- Closes the opening round a plastic fibre ferrule, where it passes through the metal wall of an optical module, against radio noise.
- Datum: the ferrule's axis. The ferrule is 6.4 x 2.5 mm; the opening is 6.8 mm wide and reaches 1.35 mm above and below the axis. At its lower corners two slits, 0.3 mm wide, run on down to the shell's joint, 1.7 mm below the axis.
- In front stands the flat rear face of a plastic port moulding, which the part must also push forward, without tilting it, onto its seats. Two openings go through that face, one on each side, 4.05 to 4.89 mm from the axis and 2.6 mm high.
- Gap between moulding and wall: 1.24 mm at the axis, 1.30 mm at the shell's joint (1.7 mm below), 1.14 mm at 2.75 mm above. A lead-in 0.6 mm high widens it to 1.55 mm right at the joint.
- Room: 10.6 x 6.9 mm, centred on the axis.
- 0 to 70 °C; 100,000 a year.

The part has to conduct and act as a spring, so it is silicone filled with nickel-graphite. It is a flat frame cut with a steel-rule die, which needs no mould.

At 1.5 mm thick it is squeezed 0.26 mm, or 17%, on the axis, and between 13 and 24% across the sloping gap. In the lead-in at the joint the squeeze fades out over a fraction of a millimetre, which the emission test has to accept.

The window matches the ferrule at 6.4 x 2.5 mm. The rim is 1.5 mm wide all round, so it laps the metal beyond the opening by 1.3 mm or more, and by 1.05 mm below the two corner slits. Beside the ferrule, the openings in the moulding leave the rim's outer 0.65 mm without backing over a height of 2.6 mm, so only the inner 0.65 mm of the lap is pressed there; the emission test has to accept this too. Outside, at 9.4 x 5.5 mm, it leaves at least 0.6 mm for the rubber to bulge. The frame is symmetrical about the axis, so that its push on the port moulding is nearly central.

The part in FreeCAD (millimetres):

```python
"""EMI gasket. A narrow frame with room to bulge, centred on the optical axis, so that it pushes the receptacle straight."""

import FreeCAD as App
import Part
from FreeCAD import Vector

SOCKET_R = 0.8
FERRULE_W = 6.4
FERRULE_H = 2.5
GASKET_T = 1.5
GASKET_RIM = 1.5

width = FERRULE_W + 2 * GASKET_RIM
height = FERRULE_H + 2 * GASKET_RIM

frame = Part.makeBox(width, height, GASKET_T, Vector(-width / 2, -height / 2, 0))
upright = [e for e in frame.Edges if abs(e.tangentAt(e.FirstParameter).z) > 0.99]
frame = frame.makeFillet(SOCKET_R, upright)

opening = Part.makeBox(FERRULE_W, FERRULE_H, GASKET_T, Vector(-FERRULE_W / 2, -FERRULE_H / 2, 0))

result = frame.cut(opening)
Part.show(result)
```
